Granite is the frame of a nanopositioning platform, and M6 screws must hold in it for years. Design the part that gives each of them its thread.

Take the lapped stone face as datum. Screws and studs reach up to 12 mm below it and are tightened to 3 Nm. Whatever is screwed down must rest on the stone itself, never on this part. The narrowest such piece is a bar 18 mm wide, with the screw in its middle line.

Some of these threads lie under a linear motor, where strong magnets pass 11 mm above the face. The room is at 19 to 21 °C, transport at 0 to 40 °C, and the stone is wiped with isopropanol.

One platform takes 46, so we need 460 a year.

A bush bonded into a drilled hole suits stone, which would crumble in a thread of its own. It is turned and tapped from 316 bar, which does not rust and hardly answers to the passing magnets.

The bush is 12 mm across and 19 mm long. A torque of 3 Nm pulls with about 3 / (0.2 x 0.006) = 2,500 N, and over the bonded wall that is 2,500 / (π x 12 x 19) = 3.5 MPa. Under an 18 mm bar, almost 3 mm of stone is left on each side as a seat.

A groove 2 mm wide and 0.5 mm deep round the middle keys the bush in the epoxy.

The thread is 13.5 mm deep, so a 12 mm stud does not bottom. The tap drill goes 3 mm deeper and leaves a closed floor of 2.5 mm. Without that floor, epoxy from the hole would rise into the thread.

CAD program (build123d, mm):

```python
"""Insert."""

from build123d import *

DOWN = (Align.CENTER, Align.CENTER, Align.MAX)
PITCH = {2.5: 0.45, 3: 0.5, 4: 0.7, 5: 0.8, 6: 1, 8: 1.25, 12: 1.75}
TAP_DRILL = {2.5: 2.05, 3: 2.5, 4: 3.3, 5: 4.2, 6: 5, 8: 6.8, 12: 10.2}
INSERT = {4: (8, 12, 8.5), 6: (12, 19, 13.5), 12: (20, 40, 24)}  # diameter, length, thread
INSERT_SINK = 0.5  # as much again is left under each for the epoxy


def spots(places, points):
    return [place * Pos(*p) for place in places for p in points]


def mouths(plane, points):
    plane = plane if isinstance(plane, Plane) else Plane.XY.offset(plane)
    return Locations(*spots([plane.location], points))


def drilled(plane, points, d, depth):
    with mouths(plane, points):
        Cylinder(d / 2, depth, align=DOWN, mode=Mode.SUBTRACT)


def tapped(plane, points, m, depth):
    """A blind thread, with the tap drill three pitches deeper."""
    drilled(plane, points, m, depth)
    drilled(plane, points, TAP_DRILL[m], depth + 3 * PITCH[m])


HERE = [(0, 0)]


def make_insert(m):
    d, length, thread_length = INSERT[m]
    with BuildPart() as p:
        with BuildSketch(Plane.XZ):
            Rectangle(d / 2, length, align=(Align.MIN, Align.MAX))
            with Locations((d / 2, -length / 2)):
                Rectangle(1, 2, mode=Mode.SUBTRACT)  # groove that keys it in the epoxy
        revolve(axis=Axis.Z)
        tapped(0, HERE, m, thread_length)
    return p.part


small_insert, slider_insert, insert, large_insert = [Pos(0, 0, -INSERT_SINK) * make_insert(m) for m in (4, 4, 6, 12)]

result = insert
```
